A crossed roller bearing in a robot joint has to be clamped on the part that it carries. Two joints per robot use this size: 120 rings a year.

- The carried part is aluminium. Beside the bearing it ends in an outside thread M88 × 1, 4.5 mm long with the 0.7 chamfer at its end. The thread's run-out groove lies under the bearing.
- The bearing's inner ring has a bore of 90 and a face out to 97.8. The outer ring begins at 98.1 and mustn't be touched.
- Fixed walls surround the place: a bore of 99, and a floor 5.5 from the bearing's face. The clamp turns with the inner ring and must clear both.
- The joint's tilting moment, 330 N m at peak, pulls at the clamp on one side.
- It is tightened from the thread's end before the joint is closed, and must come off for a bearing change.

A threaded ring clamps the inner ring evenly all round and can be undone, so I turn one from C45.

It is 4.5 mm wide, as long as the thread, and stays 1 mm off the floor. That gives about four turns in mesh. The tilting moment pulls hardest at one point of the rim, with 330 / (π × 0.044²) = 54 N per mm; over 3.8 mm of thread that is only some 14 MPa.

The outside is 96.6 mm. It covers most of the inner ring's face, stops short of the outer ring, and clears the fixed bore by 1.2 all round.

There is no room for a hexagon or for hook slots outside. Four 2 mm holes on a 92.4 circle take a pin spanner from the open end. They leave just over 1 mm of metal on either side, a reason for steel rather than aluminium.

The part in CadQuery (millimetres):

```python
"""Large lock ring. Fine-threaded ring that clamps the bearing's inner ring on the carried part, set with thread lock; the holes take a pin spanner. z is the joint drive's: the bearing's face lies at 17.5, the ring's open end at 13."""

import cadquery as cq

EDGE = 0.3
SHIM = 0.2
ROLLER_W = 8
LOCK_W = 4.5
SPANNER_PIN = 2
SENSOR_PROUD = 3.5


class Drive:
    """One size of joint drive. Its z runs toward the output, from the circular spline's seat."""

    def __init__(self, cup_l, roller_d, plate, ring_t):
        self.cup_l = cup_l
        self.roller_d = roller_d  # crossed roller bearing's bore
        self.plate = plate  # torque sensor
        self.ring_t = ring_t  # bearing ring

    hub_z = property(lambda s: s.cup_l + SHIM)
    top = property(lambda s: s.hub_z + s.plate)
    ring_top = property(lambda s: s.top - SENSOR_PROUD)
    roller_top = property(lambda s: s.ring_top - s.ring_t)
    roller_z = property(lambda s: s.roller_top - ROLLER_W)
    lock_d = property(lambda s: s.roller_d - 2)
    spanner_circle = property(lambda s: s.roller_d + 2.4)


LARGE = Drive(cup_l=23.8, roller_d=90, plate=11, ring_t=6)


def lock_end(s):
    return s.roller_z - LOCK_W


s = LARGE

ring = (
    cq.Workplane("XY", origin=(0, 0, lock_end(s)))
    .circle((s.roller_d + 6.6) / 2)
    .extrude(LOCK_W)
    .edges("%CIRCLE")
    .chamfer(EDGE)
    .faces(">Z")
    .workplane(origin=(0, 0, s.roller_z))
    .hole(s.lock_d)
    .polarArray(s.spanner_circle / 2, 0, 360, 4)
    .hole(SPANNER_PIN)
)

result = ring
```
